A drone's cameras and video board go into its belly as one tested unit; this part carries them. Datum: centre plane, tilt axis of the nose camera (aft positive), belly surface (up positive); mm.

- Bay: 29.7 wide, ending 46.05 aft, roof at 5.8. From the nose to 6.2 aft it is open up to 14.5. The ground is 6 below the belly.
- Fixing, 1.4 x 4 screws: from above through the roof at ±9.6, 9.2 aft; from below into posts ending at 2.2, at ±12.5, 43.8 aft.
- Nose camera barrel: 12 diameter, 23 long, axis at 6, with a head that stands 8.2 above the axis. Its 3 mm trunnions reach ±14.3, each with a rubber ring of 1 mm cord. It tilts 70°, drops in from above, and stays where it is set. Fingers on the drone's top shell end 0.2 above the trunnions and keep them down.
- Downward camera: 8 x 8 body, 3.4 high, with a 6 mm lens that reaches 3.4 below it, 15.4 aft.
- Video board: 27 x 29.4, underside at 2.2, centred 26.2 aft; 1.2 mm screws at ±10.4, 38.2 aft. It gives off up to 1.5 W.
- 200,000 a year.

The board's underside is only 2.2 mm above the belly, and the downward camera has to fit below it. So the floor drops into a tub 3 mm under the belly, which still leaves 3 mm to the ground. The lens itself ends only 0.6 mm above the ground; it would stand 1.2 mm out of a 1.2 mm collar and take the first knock. So the collar is 2.6 mm high: it ends 0.2 mm past the lens and 0.4 mm above the ground, and on rough ground it touches first. The cassette is one ABS moulding with 1 mm walls.

At the front, two cheeks 3 mm thick take the barrel. Slots open at the top receive the trunnions. A wider pocket in each cheek leaves 0.8 mm beside the barrel for the 1 mm ring, and that squeeze is the friction that holds the tilt. Sloped tops ease the rings in, and webs tie the cheeks to the front screw posts so that they cannot spread. Cheeks of 3 mm cannot be packed through 1 mm walls, and would sink where the ring needs its 0.8 mm, so the mould has a 1.5 mm gate under each cheek, where the scar has room below the belly. The two streams meet along the centre plane, some 20 mm from the gates at the lens collar and 45 mm at the tail, a short way for ABS in a 1 mm wall, and still hot enough to weld.

The downward camera sits in an 8.1 mm pocket, with a collar round its lens. Bosses and ledges carry the board, and staggered slots 0.8 mm wide in the floor let its heat out. Heads of the rear screws lie in wells.

The part in CadQuery (millimetres):

```python
"""Camera cassette. The nose points to -y, and z is the height above the ground: the tilt axis lies at y = -59.4, the belly at z = 6."""

import math
import cadquery as cq

WALL = 1.0
DRAFT = 0.6
SIDES = (1, -1)
POD_SCREW = (1.2, 4, 0.95, 1.3, 2.45)
SHORT_SCREW = (1.4, 4, 1.1, 1.55, 2.8)
BELLY = 6
POD_BOSS_D = 2.8
TILT_Y = -59.4
TILT_Z = 12
BARREL_R, BARREL_HALF, BARREL_TOP = 6, 11.5, 8.2
TRUNNION_D = 3
RING_CORD = 1
RING_GAP = 0.8
CAMERA_W = 8
BELLY_LENS_D = 6
CASSETTE_HALF, CASSETTE_BACK, CHEEK_X = 14.7, -13.4, 11.7
TUB_HALF, TUB_FRONT, TUB_BACK, TUB_BOTTOM = 12, -58.3, -17.6, 3
BELLY_CAMERA_Y = -44
SLOT, SLOT_PITCH, SLOT_FIRST = (0.8, 4.2), (2.8, 6.4), -51.6
REAR_POST, FRONT_POST, REAR_POST_SEAT = (12.5, -15.6), (9.6, -50.2), 7.2
DECK = (11.8, 12.8)
VIDEO_AT = (0, -33.2, 8.2)
VIDEO_SCREWS = [(s * 10.4, -21.2) for s in SIDES]


def tan(angle):
    return math.tan(math.radians(angle))


def about(middle, size):
    return middle - size / 2, middle + size / 2


def rib(xs, ys, root, tip, draft=DRAFT):
    """A block that has the given sizes at its tip and grows toward its root."""
    (x0, x1), (y0, y1) = sorted(xs), sorted(ys)
    growth = 2 * abs(tip - root) * tan(draft)
    return (
        cq.Workplane("XY", origin=((x0 + x1) / 2, (y0 + y1) / 2, root))
        .rect(x1 - x0 + growth, y1 - y0 + growth)
        .workplane(offset=tip - root)
        .rect(x1 - x0, y1 - y0)
        .loft(ruled=True)
    )


def peg(x, y, d, root, tip, draft=DRAFT):
    """A round boss or core pin that is d across at its tip and grows toward its root."""
    length, start, way = abs(tip - root), cq.Vector(x, y, tip), cq.Vector(0, 0, root - tip)
    if draft:
        solid = cq.Solid.makeCone(d / 2, d / 2 + length * tan(draft), length, start, way)
    else:
        solid = cq.Solid.makeCylinder(d / 2, length, start, way)
    return cq.Workplane(obj=solid)


def pilot(x, y, screw, face, depth):
    """The pilot of a thread-forming screw, with its lead-in; depth is negative for a hole that goes down."""
    way = math.copysign(1, depth)
    return peg(x, y, screw[2] - abs(depth) * tan(DRAFT), face, face + depth).union(
        peg(x, y, screw[2] - 0.1, face, face + way * 0.3, 40)
    )


def across(points, x0, x1, inset=0):
    """A side view (y, z), drawn across from x0 to x1."""
    view = cq.Workplane("YZ", origin=(x0, 0, 0)).polyline(points).close()
    if inset:
        view = view.offset2D(-inset)
    return view.extrude(x1 - x0)


def screw_well(x, y, screw, face, seat, through):
    """The recess for a head that is driven from below, with its clearance hole."""
    return peg(x, y, screw[4], face - 0.1, seat).union(peg(x, y, screw[3], face, through, 0))


def tub(depth=0):
    side = [
        (TUB_FRONT, TUB_BOTTOM),
        (TUB_BACK - 2.4, TUB_BOTTOM),
        (TUB_BACK + 0.4, BELLY + 0.5),
        (TUB_BACK + 0.4, BELLY + 4),
        (TUB_FRONT - 0.1, BELLY + 4),
    ]
    return (
        across(side, -13, 13, depth)
        .faces("<Z").edges("<Y").fillet(2.4 - depth)
        .faces("<Z").edges(">Y").fillet(1.5 - depth)
        .intersect(rib((depth - TUB_HALF, TUB_HALF - depth), (-70, 0), BELLY + 0.5 + 2 * depth, TUB_BOTTOM - 1, 1))
    )


floor, top = TUB_BOTTOM + WALL, TILT_Z + BARREL_TOP + 0.1

barrel_room = cq.Workplane("YZ", origin=(0, TILT_Y, TILT_Z)).cylinder(2 * CHEEK_X, BARREL_R + 0.3)
cassette_mouth = rib((-CHEEK_X, CHEEK_X), (TILT_Y - 1, TILT_Y + 4), BELLY - 0.4, TILT_Z, 0)
cassette = (
    tub()
    .union(rib((-CASSETTE_HALF, CASSETTE_HALF), (TILT_Y, CASSETTE_BACK), BELLY, BELLY + WALL, 0))
    .cut(tub(WALL))
    .cut(barrel_room)
    .cut(cassette_mouth)
)

# Cheeks, slotted from above for the trunnions and their friction rings. The mould has a gate under each
side = [
    (TILT_Y - BARREL_R, BELLY),
    (TILT_Y + BARREL_R - 0.2, BELLY),
    (TILT_Y + BARREL_R - 1.4, top),
    (TILT_Y - BARREL_R + 0.16, top),
]
for s in SIDES:
    drafted = (
        cq.Workplane("XY", origin=(s * (CHEEK_X - 0.03 + CASSETTE_HALF) / 2, -60, BELLY))
        .rect(CASSETTE_HALF - CHEEK_X + 0.03, 20)
        .extrude(top + 1 - BELLY, taper=DRAFT)
    )
    cheek = across(side, s * 11, s * 15).faces("<Z").edges("<Y").fillet(BARREL_R - 0.07)
    cassette = cassette.union(cheek.intersect(drafted))
    for d, x in (
        (TRUNNION_D + 0.16, CASSETTE_HALF + 1),
        (TRUNNION_D + 2 * RING_CORD + 0.4, BARREL_HALF + RING_GAP),
    ):
        slot = [
            (TILT_Y - d / 2, TILT_Z - d / 2),
            (TILT_Y + d / 2, TILT_Z - d / 2),
            (TILT_Y + d / 2 + 0.12, top + 1),
            (TILT_Y - d / 2 - 0.12, top + 1),
        ]
        cassette = cassette.cut(
            across(slot, s * 11, s * x)
            .faces("<Z").edges("|X").fillet(d / 2 - 0.02)
            .intersect(rib((-x + 0.05, x - 0.05), (-70, -50), top + 2, TILT_Z - 3))
        )

# Ramps at the top of both pockets squeeze the rings gently on their way in
ramp_w = TRUNNION_D + 2 * RING_CORD + 0.5
ramp_x = BARREL_HALF + RING_GAP
cassette = cassette.cut(
    cq.Workplane("XZ", origin=(0, TILT_Y + ramp_w / 2, 0))
    .polyline([(ramp_x, top - 3), (ramp_x + 0.8, top + 1), (-ramp_x - 0.8, top + 1), (-ramp_x, top - 3)])
    .close()
    .extrude(ramp_w)
)

# Vent slots, in staggered rows
slots = [
    (row * SLOT_PITCH[0], SLOT_FIRST + (k + (row + 1) % 2 * 0.55) * SLOT_PITCH[1])
    for row in range(-3, 4)
    for k in range(5)
]
cassette = cassette.cut(
    cq.Workplane("XY", origin=(0, 0, TUB_BOTTOM))
    .pushPoints([(x, y) for x, y in slots if abs(x) > 5 or abs(y - BELLY_CAMERA_Y) > 6.4])
    .slot2D(SLOT[1], SLOT[0], 90)
    .extrude(WALL + 0.3)
)

# Collar and pocket of the belly camera. The collar ends 0.2 past the lens, to take the knocks
flat, corner = 4.2, 4.2 * tan(22.5)
collar = (
    cq.Workplane("XY", origin=(0, BELLY_CAMERA_Y, TUB_BOTTOM))
    .polyline([
        (flat, -corner), (flat, corner), (corner, flat), (-corner, flat),
        (-flat, corner), (-flat, -corner), (-corner, -flat), (corner, -flat),
    ])
    .close()
    .extrude(-2.6, taper=3)
)
cassette = (
    cassette.union(collar)
    .union(rib(about(0, CAMERA_W + 2.1), about(BELLY_CAMERA_Y, CAMERA_W + 2.1), floor - 0.1, floor + 1.6))
    .cut(rib(about(0, CAMERA_W + 0.1), about(BELLY_CAMERA_Y, CAMERA_W + 0.1), floor + 2, floor, 2))
    .cut(peg(0, BELLY_CAMERA_Y, BELLY_LENS_D + 0.15, 0, floor + 1, 0))
)

for s in SIDES:
    front_x, rear_x = s * FRONT_POST[0], s * REAR_POST[0]
    # Posts for the lower shell, and ledges for the video board
    cassette = (
        cassette.union(peg(front_x, FRONT_POST[1], 3.2, floor - 0.6, DECK[0]))
        .union(rib((front_x, s * 11.6), about(FRONT_POST[1], 1.6), floor - 0.2, BELLY + WALL))
        .union(peg(rear_x, REAR_POST[1], 4.3, BELLY + 0.5, REAR_POST_SEAT + WALL))
        .union(rib((s * 11.2, s * 13.4), about(-45, 1), BELLY + 0.5, VIDEO_AT[2]))
    )
    # Webs tie the cheeks to those posts, so that they keep the friction rings squeezed
    cassette = cassette.union(
        rib((s * 12.5, s * 13.8), (TILT_Y + 4, FRONT_POST[1] + 1.2), BELLY + 0.5, DECK[0] - 0.2)
    ).union(rib((front_x, s * 13), about(FRONT_POST[1], 1.2), BELLY + 0.6, DECK[0] - 0.25))
    cassette = cassette.cut(pilot(front_x, FRONT_POST[1], SHORT_SCREW, DECK[0], -4)).cut(
        screw_well(rear_x, REAR_POST[1], SHORT_SCREW, BELLY, REAR_POST_SEAT, DECK[0])
    )

# Bosses for the video board
for x, y in VIDEO_SCREWS:
    cassette = cassette.union(peg(x, y, POD_BOSS_D, floor - 0.2, VIDEO_AT[2])).cut(
        pilot(x, y, POD_SCREW, VIDEO_AT[2], -3.8)
    )

result = cassette
```
